- Two of these face each other across the leaning column of a toy robot. They tie its beams together and cover its sides. We pay for one tool, so the right-hand piece is the left one turned end for end.
- Datum: the stay's pin. "Up" is along the column.
- Pins in the rear row: side beam at 8 mm down and 16 mm up, chest brace at 8 mm up.
- Pins 24 mm forward of the row: a front strut, at 16 mm down and 16 mm up.
- All pins are 4.8 mm, parallel, with 6 mm collars sunk 0.65 mm and lips that open to 5.7 mm in the last 0.8 mm.
- Space between neighbours on the two faces: 8.2 mm.
- Load: 11 N from the stay, shared by both panels, when the robot is lifted by its front rail.
- The outer face and front edge are seen and handled.
- 100,000 a year.

Turning the piece end for end swaps up and down, so the rear row needs a hole at 16 mm down as well. That makes five holes at 8 mm pitch behind and one in each front corner, symmetrical about the stay's pin.

The panel is ABS, 39.4 x 31.4 mm and 7.8 mm thick to fit its space. A solid plate of that thickness would sink and cool slowly, so it is hollowed from the inner side to a 1.6 mm skin and 1.6 mm rims. Material stays where the pins are: a full-depth strip along the rear row, which takes the stay's 5.5 N, and a block in each front corner.

Holes are 4.9 mm with 6.2 x 0.8 mm recesses at both faces. The outer front edge is rounded to 2.5 mm, since fingers meet it.

The mould parts at half thickness. The core forms the hollow, whose floor edges are rounded so that the plastic flows round them.

The model, in CadQuery:

```python
"""Column panel. X along the column, Y forward, Z outward: five holes at the back and one in each front corner."""

import math
import cadquery as cq

U = 8
WIDE = 7.4
THICK = 7.8
HOLE, BORE, BORE_DEEP = 4.9, 6.2, 0.8
WALL = 1.6
DRAFT = 0.7
EYE = WIDE / 2
PANEL_LONG = 32
PANEL_DEEP = 24
PANEL_ROUND = 2.5


def turned(*profile):
    """A solid of revolution about Z through (radius, z) points."""
    return cq.Workplane("XZ").polyline(profile).close().revolve(360, (0, 0), (0, 1))


def pin_hole(thick=THICK):
    """A pin hole, counterbored at both ends, centred on z = 0."""
    top = [(HOLE / 2, thick / 2 - BORE_DEEP), (BORE / 2 - 0.02, thick / 2 - BORE_DEEP), (BORE / 2, thick / 2), (0, thick / 2)]
    return turned(*[(r, -z) for r, z in top[::-1]], *top)


def rounded_rect(wide, long, corner, at=(0, 0), z=0):
    """A sketch of a rectangle with round corners, centred on that point at height z."""
    return cq.Sketch().rect(wide, long).vertices().fillet(corner).moved(cq.Location((at[0], at[1], z)))


def drafted(wide, long, z0, z1, corner, at=(0, 0), draft=DRAFT):
    """A block of that size at z0, which narrows toward z1."""
    less = 2 * abs(z1 - z0) * math.tan(math.radians(draft))
    return (
        cq.Workplane("XY")
        .placeSketch(
            rounded_rect(wide, long, corner, at, z0),
            rounded_rect(wide - less, long - less, corner - less / 2, at, z1),
        )
        .loft(ruled=True)
    )


half, front = PANEL_LONG / 2, PANEL_DEEP + EYE
panel = (
    cq.Workplane("XY")
    .placeSketch(rounded_rect(PANEL_LONG + WIDE, PANEL_DEEP + WIDE, EYE, (0, PANEL_DEEP / 2)))
    .extrude(THICK / 2, taper=DRAFT)
    .mirror("XY", union=True)
)

# rounded leading edge
side = cq.Workplane("YZ", origin=(-PANEL_LONG, 0, 0))
edge = (
    side.moveTo(front - 0.1, THICK / 2 - 0.1)
    .rect(2 * PANEL_ROUND - 0.2, 2 * PANEL_ROUND - 0.2)
    .extrude(2 * PANEL_LONG)
)
nose = (
    cq.Workplane("YZ", origin=(-PANEL_LONG, 0, 0))
    .moveTo(front - PANEL_ROUND + 0.1, THICK / 2 - PANEL_ROUND + 0.1)
    .circle(PANEL_ROUND)
    .extrude(2 * PANEL_LONG)
)
panel = panel.cut(edge.cut(nose))

for wide, deep in ((PANEL_LONG + WIDE - 2 * WALL, PANEL_DEEP - WIDE), (PANEL_LONG - WIDE, front - WALL - EYE)):  # hollow from the inner side
    core = drafted(wide, deep, -THICK / 2, THICK / 2 - WALL, 1.2, (0, EYE + deep / 2))
    panel = panel.cut(core.edges(">Z").fillet(WALL / 2))

for x in (half, -half):  # the front pins sit in square notches
    panel = panel.cut(drafted(BORE + 0.4, BORE + 0.4, THICK / 2, THICK / 2 - 0.6, 1, (x - math.copysign(0.2, x), PANEL_DEEP - 0.1)))

pin = pin_hole()
for x, y in [(k * U, 0) for k in range(-2, 3)] + [(half, PANEL_DEEP), (-half, PANEL_DEEP)]:
    panel = panel.cut(pin.translate((x, y, 0)))

result = panel
```
